- Pressure tube of a 10 t hand jack; a piston with a soft cup runs 150 mm up it. Heights are from its lower sealing face.
- Below: copper washer, 45 × 52 mm, and the base's M56 × 1.5 thread from 2 to 15 mm.
- Above: a cap with M56 × 1.5 thread from 163 to 173 mm and its roof at 176 mm. The cap must tighten on the oil shell, not on this tube.
- Piston guide 45.9 mm; the cup's lips are 46.8 mm free and enter from above. The lip's edge travels from 1.3 to 151.3 mm.
- Just before full travel, pumped oil must escape to the oil store outside.
- Outside diameter at most 59 mm between the threads, to leave room for oil.
- 59 MPa at rated load. If the escape is blocked, the piston pushes the cap up with 108 kN.
- Stands in oil. 50,000 a year.

With a 46 mm bore and 57 mm outside, the hoop stress at 59 MPa is 280 MPa. Where a thread root is exposed the tube is only about 54.2 mm, and the figure rises to 365 MPa. Untreated C45 yields near 340 MPa, so the tube is turned from C45 stock, hardened and tempered, and its bore finished last. The blocked-escape pull adds 108,000 / 642 mm² = 168 MPa along the thread root.

The tube is 174.5 mm long, 1.5 mm short of the cap's roof, so the cap can clamp the shell first. The bore opens to 47.6 mm over its top 3 mm, which folds the cup's lips in without cutting them.

The escape hole is at 150 mm, so the lip passes it about 1.3 mm before the stop. It is only 0.5 mm at the bore, small enough for the cup to bridge. A 2 mm hole drilled 4 mm deep from outside keeps the fine drilling short.

CAD program (FreeCAD, mm):

```python
"""Cylinder."""

from math import radians, tan
import FreeCAD as App
import Part
from FreeCAD import Vector

LIFT = 150
FLOOR_Z = 18
DRILL_POINT = 118
BORE = 46
CYLINDER_D = 57
CYLINDER_THREAD = 56
CYLINDER_END = 20
CYLINDER_WASHER = (45, 52, 2)
BYPASS_D, BYPASS_MOUTH_D, BYPASS_MOUTH_L, BYPASS_EARLY = 0.5, 2, 4, 1  # fine enough for the cup to bridge it
CAP_TOP_Z = 214
CAP_ROOF = 18
CAP_GAP = 1.5  # over the cylinder's end, so that the cap clamps the shell
CUP_Z = 3
CONE = 1 / tan(radians(DRILL_POINT / 2))  # height of a drill's point for each mm of radius
CYLINDER_Z = FLOOR_Z + CYLINDER_WASHER[2]
CYLINDER_L = CAP_TOP_Z - CAP_ROOF - CAP_GAP - CYLINDER_Z
BYPASS_Z = FLOOR_Z + CUP_Z + LIFT - BYPASS_EARLY - CYLINDER_Z


def turned(*outline):
    """A solid of revolution about z through the points (diameter, z)."""
    points = [Vector(d / 2, 0, z) for d, z in outline]
    face = Part.Face(Part.makePolygon(points + points[:1]))
    return Part.makeSolid(face.revolve(Vector(0, 0, 0), Vector(0, 0, 1), 360))


def drilled(d, depth):
    """A hole along z that ends in the drill's point."""
    return turned((0, -0.5), (d, -0.5), (d, depth), (0, depth + d / 2 * CONE))


def bypass(d, depth):
    """A hole drilled into the cylinder's back at the bypass."""
    hole = drilled(d, depth)
    hole.Placement = App.Placement(Vector(0, CYLINDER_D / 2, BYPASS_Z), App.Rotation(Vector(1, 0, 0), 90))
    return hole


CYLINDER_TIP = [(CYLINDER_THREAD - 2.2, 0), (CYLINDER_THREAD, 1.1), (CYLINDER_THREAD, CYLINDER_END), (CYLINDER_D, CYLINDER_END + 0.5)]
CYLINDER_LEAD_IN = [(BORE + 1.6, CYLINDER_L), (BORE, CYLINDER_L - 3)]

# Threaded at both ends. The cup's lip clears the bypass hole just before full lift
result = (
    turned((BORE, 0), *CYLINDER_TIP, *[(d, CYLINDER_L - z) for d, z in reversed(CYLINDER_TIP)], *CYLINDER_LEAD_IN)
    .cut(bypass(BYPASS_MOUTH_D, BYPASS_MOUTH_L))
    .cut(bypass(BYPASS_D, CYLINDER_D - BORE))
)
Part.show(result)
```
